- Carries hose and dosing equipment above a robot's elbow.
- Coordinates in mm from the elbow axis and the arm's mid-plane: x forward, y left, z up.
- Two upright struts, inner faces at y = ±132, with M6 clearance holes at x = 15 and 140, z = 335.
- Below: a hood up to z = 318 and back to x = -178; at the front, a round housing of up to 110 radius about y = 0, z = 175. A 16 mm hose and a 12 mm bundle of lines each come down through the top and loop between hood and shelf.
- On top: flush valve at (212, 62), dosing valve at (-18, 92). Underneath: cord reel at (-148, -35). Each has two M5 threads at x ±20. An M8 hose-clamp stud stands at (-105, -85).
- A 70 mm square boom is welded on at x = 295, centred on y = -87, z = 313; hoses pass through it. It pulls forward with up to 210 N. Behind it, a 4 mm gusset centred on y = -120 is welded in under the top, from x = 292 back to x = 160.
- Also welded on top: a box bracket from x = 250 forward, y = 22 to 118, and two hose-saddle legs at y = ±42.
- A hose hook sits behind, at y = 70, z = 138.
- About 15 kg in all; wet, dusty.
- 60 a year.

Everything bolts or welds to one folded tray of 3 mm S355, laser-cut, bent on four sides and painted after welding.

The top lies at z = 357, which leaves 36 mm above the hood for the hose loop. Side skirts 36 mm deep stiffen it and fit between the struts. Four pressed-in M6 nuts in them take the strut screws, so nobody has to hold a nut inside.

The front flange drops to z = 274, just below the boom, and gives it a full face to weld to. An arc of 111 mm radius is cut from its lower edge to clear the round housing. The back flange hangs 232 mm down, 5 mm behind the hood, to reach the hook's place.

The flanges stop short of the corners, so the four bends do not run into each other. Three 44 mm holes take grommets for the lines: two in the top, one in the front flange inside the boom.

CAD program (build123d, mm):

```python
"""Shelf."""

import math
from collections import namedtuple
from build123d import *

PEDESTAL_H = 780
SHOULDER_X, SHOULDER_Z = 175, 495
ARM_L = 1095
ELBOW_RISE = 175
SHOULDER = 31
ELBOW = 7
PITCH = {3: 0.5, 4: 0.7, 5: 0.8, 6: 1, 8: 1.25, 10: 1.5, 12: 1.75, 16: 2, 20: 2.5}
CLEARANCE = {3: 3.4, 4: 4.5, 5: 5.5, 6: 6.6, 8: 9, 10: 11, 12: 13.5, 16: 18, 20: 24}
HEAD_D = {3: 5.5, 4: 7, 5: 8.5, 6: 10, 8: 13, 10: 16, 12: 18, 16: 24, 20: 30}  # ISO 4762
CLINCH_NUT_HOLE = 8.7
PLATE_T = 3
STRUT_Y = 132
GROMMET_D = 44
SHELF_Z, SHELF_BACK, SHELF_FRONT, SHELF_SKIRT, STRUT_T = 357, -186, 295, 36, 5
BOOM_W = 70
BOOM_Y = -87
BOOM_Z = 313
RIGHT, AHEAD, FLIP = Location(Plane.XZ), Location(Plane.YZ), Rot(180, 0, 0)  # z to the right, z forward, z reversed
LEFT = RIGHT * FLIP


def spin(angle):
    return Rot(0, 0, angle)


FRAME = Pos(0, 0, PEDESTAL_H) * spin(180)
ARM = FRAME * Pos(SHOULDER_X, 0, SHOULDER_Z) * Rot(0, SHOULDER, 0)
HOUSING = ARM * Pos(0, 0, ARM_L) * Rot(0, ELBOW, 0)
ROLL_AXIS = Pos(0, 0, ELBOW_RISE) * AHEAD  # in the elbow housing


class Screws(namedtuple("Screws", "name frame size length grip places through", defaults=[0])):
    """Like screws. Each place lies on the tapped face, with z toward the head; grip is what the screw clamps, and through the wall that is tapped right through."""

    def at(self, place):
        return self._replace(places=[place * p for p in self.places])

    def only(self, start, stop=None):
        return self._replace(places=self.places[start:stop])

    @property
    def thread(self):
        return self.through or math.ceil(self.length - self.grip + 1.5 * PITCH[self.size])

    @property
    def drilled(self):
        return self.through or self.thread + math.ceil(2 * PITCH[self.size])

    @property
    def core(self):
        return round(self.size - PITCH[self.size], 1)


def grid(xs, ys, z=0):
    return [Pos(x, y, z) for x in xs for y in ys]


def under(places):
    return [p * FLIP for p in places]


def both(half, middle=0):
    return middle - half, middle + half


STRUT_TOPS = [(140, 335), (15, 335)]
SHELF_SCREWS = Screws("Shelf screw", HOUSING, 6, 12, STRUT_T + PLATE_T, [Pos(x, s * (STRUT_Y - PLATE_T), z) * side for s, side in ((1, LEFT), (-1, RIGHT)) for x, z in STRUT_TOPS])
SHELF_CLAMP = Screws("Conduit clamp", HOUSING, 8, 10, PLATE_T, [Pos(-105, -85, SHELF_Z - PLATE_T)])
VALVE_AT = Pos(212, 62, SHELF_Z)
DOSING_AT = Pos(-18, 92, SHELF_Z)
UNIT_FEET = under(grid(both(20), [0]))
EQUIPMENT_SCREWS = Screws("Equipment screw", HOUSING, 5, 12, PLATE_T, [unit * p for unit in (VALVE_AT, DOSING_AT) for p in UNIT_FEET])
REEL_AT = Pos(-148, -35, SHELF_Z - PLATE_T) * FLIP
REEL_SCREWS = Screws("Reel screw", HOUSING, 5, 12, PLATE_T, [REEL_AT * p for p in UNIT_FEET])
BOOM_AXIS = Pos(0, BOOM_Y, BOOM_Z) * AHEAD
SHELF_HOLES = Pos(250, -10, SHELF_Z), BOOM_AXIS * Pos(0, 0, SHELF_FRONT - PLATE_T) * FLIP, Pos(80, -88, SHELF_Z)


def half_section(profile):
    """Half the section of a round piece, from corners (diameter, z); a third number is a chamfer or, if negative, a radius."""
    with BuildSketch() as flat:
        points = [(p[0] / 2, p[1]) for p in profile]
        add(Face(Wire.make_polygon(points)))
        for (r, z), (_, _, *edge) in zip(points, profile):
            if edge:
                corner = flat.vertices().sort_by_distance((r, z, 0))[0]
                chamfer(corner, edge[0]) if edge[0] > 0 else fillet(corner, -edge[0])
    return Plane.XZ * flat.sketch.face()


def spun(profile):
    return Solid.revolve(half_section(profile), 360, Axis.Z)


def rod(d, z0, z1, x=0, y=0):
    return Solid.make_cylinder(d / 2, z1 - z0, Plane((x, y, z0)))


def prism(outline, z0, z1):
    return Solid.extrude(Pos(0, 0, z0) * outline, (0, 0, z1 - z0))


def sink_d(screws):
    return math.ceil(HEAD_D[screws.size] + 1)


def cleared(screws, sink=0):
    """Clearance holes through what the screws clamp, counterbored for their heads by sink."""
    d, top = CLEARANCE[screws.size], screws.grip
    counterbore = [(sink_d(screws), top), (sink_d(screws), top + sink)] * bool(sink)
    hole = spun([(0, 0), (d, 0), (d, top), *counterbore, (0, top + sink)])
    return [p * hole for p in screws.places]


def bent(points, thickness, z0, z1):
    """A strip of sheet folded along a middle line, with an inside radius of one thickness."""
    with BuildSketch() as side:
        with BuildLine():
            FilletPolyline(*points, radius=1.5 * thickness)
        trace(line_width=thickness)
    return prism(side.sketch.face(), z0, z1)


CUT = Mode.SUBTRACT
HALF_T = PLATE_T / 2

top, back, front, side = SHELF_Z - HALF_T, SHELF_BACK + HALF_T, SHELF_FRONT - HALF_T, STRUT_Y - HALF_T
with BuildPart() as shelf:
    add(RIGHT * bent([(back, 125), (back, top), (front, top), (front, BOOM_Z - BOOM_W / 2 - 4)], PLATE_T, *both(STRUT_Y - 7)))
    add(AHEAD * bent([(-side, SHELF_Z - SHELF_SKIRT), (-side, top), (side, top), (side, SHELF_Z - SHELF_SKIRT)], PLATE_T, SHELF_BACK + 12, SHELF_FRONT - 12))
    add(ROLL_AXIS * rod(222, SHELF_FRONT - 10, SHELF_FRONT + 1), mode=CUT)
    add([p * rod(d, -PLATE_T, 0) for d, places in ((GROMMET_D, SHELF_HOLES), (CLINCH_NUT_HOLE, under(SHELF_SCREWS.places))) for p in places], mode=CUT)
    add([*cleared(EQUIPMENT_SCREWS), *cleared(REEL_SCREWS), *cleared(SHELF_CLAMP)], mode=CUT)

result = shelf.part
```
